- Turning outer part of a drone's rotor motor; it carries the magnets and drives the rotor. Heights are from the underside of the motor's fixed base.
- Magnet ring with its own steel backing: 42.6 mm outside, 12 mm high, underside at 7.5 mm, bonded in.
- Inside it stands a 35 mm stator whose coils reach 21.3 mm. The fixed base's flange ends at 4.5 mm.
- Shaft: 6.52 mm seat, pressed in from below. Its 9 mm collar bears upward at 26.2 mm. A radial M2.5 grub screw also locks it.
- The rotor's hub screws onto the shaft and clamps down on this part at 33 mm.
- Loads: 12 N of thrust and 0.35 N m at up to 4,300 rpm.
- The windings need moving air. The housing below is 46 mm across.
- 400 a year.

The magnets bring their own steel backing, so the bell can be aluminium. It is turned with magnet seat and shaft bore in one chucking, because any offset between them shows as imbalance and an uneven air gap.

The outside is 45 mm, within the housing's 46. That leaves a wall of about 1.2 mm around the magnets, and a small step at 19.5 mm sets their height. The skirt runs down to 5.1 mm, 0.6 mm above the fixed flange.

The roof is 1.8 mm thick. A 19 mm neck rises from it to 33 mm and gives the shaft 6.8 mm of bore, the hub a broad face to clamp on, and the grub screw enough metal for its thread.

Six 7 mm holes in the roof, just outside the neck, let air pass through the windings.

The model, in build123d:

```python
"""Motor bell."""

import math
from build123d import *

def sin(angle):
    return math.sin(math.radians(angle))


def cos(angle):
    return math.cos(math.radians(angle))


STATOR_H = 10
STATOR_Z = 8.5
RING_D = 42.6
RING_H = 12
RING_Z = STATOR_Z + (STATOR_H - RING_H) / 2
BELL_D, BELL_RIM, BELL_ROOF, BELL_TOP, BELL_ROUND = 45, 5.1, 26.2, 28, 5
BELL_CAP_D, BELL_CAP_Z = 44, 21
NECK_D = 19
NECK_TOP = 33
GRUB_Z = 30.5
GRUB_WAY = 90
BELL_VENT_D, BELL_VENT_R, BELL_VENTS = 7, 13.6, 6
SHAFT_D = 6.5


def half_section(points):
    """A face in the XZ plane to revolve: corners (r, z), or (r, z, fillet)."""
    with BuildSketch() as sketch:
        with BuildLine():
            Polyline([p[:2] for p in points], close=True)
        make_face()
        for r, z, radius in (p for p in points if len(p) == 3):
            fillet(sketch.vertices().sort_by_distance((r, z, 0))[0], radius)
    return Plane.XZ * sketch.sketch


def pillar(d, z0, z1, mode=Mode.ADD):
    """A round boss at each of the current locations."""
    with Locations((0, 0, (z0 + z1) / 2)):
        Cylinder(d / 2, abs(z1 - z0), mode=mode)


def bore(d, z0, z1):
    pillar(d, z0, z1, Mode.SUBTRACT)


def polar(r, angle):
    return r * cos(angle), r * sin(angle)


def facing(origin, way):
    """A location whose z points along way."""
    return Location(Plane(origin, z_dir=way))


BELL_OUTSIDE = [(NECK_D / 2 - 0.3, NECK_TOP), (NECK_D / 2, NECK_TOP - 0.3), (NECK_D / 2, BELL_TOP), (BELL_CAP_D / 2, BELL_TOP, BELL_ROUND),
                (BELL_CAP_D / 2, BELL_CAP_Z), (BELL_D / 2, BELL_CAP_Z), (BELL_D / 2, BELL_RIM)]
BELL_INSIDE = [(RING_D / 2 + 0.33, BELL_RIM), (RING_D / 2 + 0.03, BELL_RIM + 0.3), (RING_D / 2 + 0.03, RING_Z + RING_H),
               (RING_D / 2 - 0.6, RING_Z + RING_H), (RING_D / 2 - 0.6, BELL_ROOF, BELL_ROUND - 1.5)]

with BuildPart() as bell:
    revolve(half_section([(0, NECK_TOP), *BELL_OUTSIDE, *BELL_INSIDE, (0, BELL_ROOF)]), Axis.Z)
    Hole(SHAFT_D / 2)
    with PolarLocations(BELL_VENT_R, BELL_VENTS):
        Hole(BELL_VENT_D / 2)
    with Locations(facing((0, 0, GRUB_Z), (*polar(1, GRUB_WAY), 0))):
        bore(2.5, 0, NECK_D)

result = bell.part
```
